- Keeps a motor shaft from being pulled up out of its lower ball bearing. Datum: the shaft's lower end face, flush with the bearing's lower face.
- Shaft: 12 across with a 0.4 chamfer, M5 thread 12 deep.
- Bearing: inner ring 12 to 15.8 across; nothing may touch its seal or outer ring.
- Screw: M5 × 12 button head, head 2.75 high, set at 3 N m. Its force must not pass through the balls.
- Below: a fixed blind well, 18 across, its floor 7.5 under the datum. Washer and screw turn in it at up to 5,280 rpm.
- Load: 150 N of thrust plus 40 N of preload, from the inner ring.
- Quantity: 1,500 a year.

The washer has to touch two faces at once, the shaft's end and the inner ring. One flat face does both: the screw clamps it to the shaft, and the ring only rests on its edge. That face is turned first, before parting off from stainless 303 bar.

At 15.5 across it stays inside the 15.8 inner ring, clear of the seal, and leaves 1.25 to the well's wall. The bore is 5.3 for the M5 screw.

A thickness of 4 leaves 8 mm of screw in the shaft and 0.75 between its head and the well's floor. The 190 N acts about 1.3 mm outside the shaft's edge: 190 × 1.3 / (2π × 5.6) = 7 N mm per mm, or about 3 MPa in 4 mm of steel. The washer stays flat.

CAD program (FreeCAD, mm):

```python
"""Retaining washer. The end screw draws it against the shaft's end, and not through the bearings; the lower inner ring rests on it.
The screw's head sits at z = 0; the face at z = RETAINER_T lies on the shaft's end, the brief's datum."""

import FreeCAD as App
import Part
from FreeCAD import Vector

BREAK = 0.3
CLEARANCE = {3: 3.4, 4: 4.5, 5: 5.3}
RETAINER_D = 15.5
RETAINER_T = 4

# half section, turned about Z
section = Part.Face(Part.makePolygon([
    Vector(CLEARANCE[5] / 2, 0, 0),
    Vector(RETAINER_D / 2, 0, 0),
    Vector(RETAINER_D / 2, 0, RETAINER_T - BREAK),
    Vector(RETAINER_D / 2 - BREAK, 0, RETAINER_T),
    Vector(CLEARANCE[5] / 2, 0, RETAINER_T),
    Vector(CLEARANCE[5] / 2, 0, 0),
]))
washer = section.revolve(Vector(0, 0, 0), Vector(0, 0, 1), 360)

result = washer
Part.show(result)
```
